Background: a sheet-steel door leaf on a stone machine turns on an upright pin near one lower corner. The sheet is too thin to hold the pin's bush, so something inside the leaf must.

Requirements:
- The leaf is 1.5 mm mild steel, with its edges turned inward to an overall depth of 21.5 mm. The bends have an inside radius of 1.5 mm.
- Pin axis: 28.5 mm from the leaf's end and 11.5 mm behind its front face.
- The bush is a press fit, 14 mm outside and 20 mm long, and enters from below through the foot flange. Its own flange stays under the leaf.
- The leaf's weight, up to 100 N, comes up through the bush's flange, and people pull the door sideways by hand.
- The part must not stand out behind the turned edges.
- It lives in spray and slurry.
- Two per machine, 60 a year.

Between the front sheet and the rear of the turned edge there are 20 mm, with the pin's axis in the middle. A 20 x 20 mm bar fills that depth exactly, so I saw a 44 mm length of S235, round its long edges to 2 mm so that it clears the inside of the bend, and weld it into the corner. Mild steel welds to the leaf and is coated along with it.

The block stands on the foot flange, from 1.5 to 21.5 mm above the leaf's lower face. The 20 mm bush starts at that lower face, so 18.5 mm of it sits in the block. That is long enough to keep the pin upright when someone drags the door.

A 14 mm hole goes right through, with 3 mm of steel left in front of it and behind it. It is reamed to H7 after welding and plugged while the leaf is coated, as heat and paint would both spoil the press fit. Along the leaf the block runs 22 mm to each side of the axis. That gives the welds room away from the bore, and leaves 5 mm to the inside of the leaf's end flange.

CAD program (CadQuery, mm):

```python
"""Pivot block. The origin lies on the pin's axis, level with the leaf's lower face; x runs along the leaf, z upward."""

import cadquery as cq

THIN = 1.5
STILE_D = 20
BUSH_D = 14
BUSH_L = 20

block = (
    cq.Workplane("XY", origin=(0, 0, THIN))
    .box(44, STILE_D, BUSH_L, centered=(True, True, False))
    .edges("|X")
    .fillet(2)
    .faces(">Z")
    .workplane()
    .hole(BUSH_D)
)

result = block
```
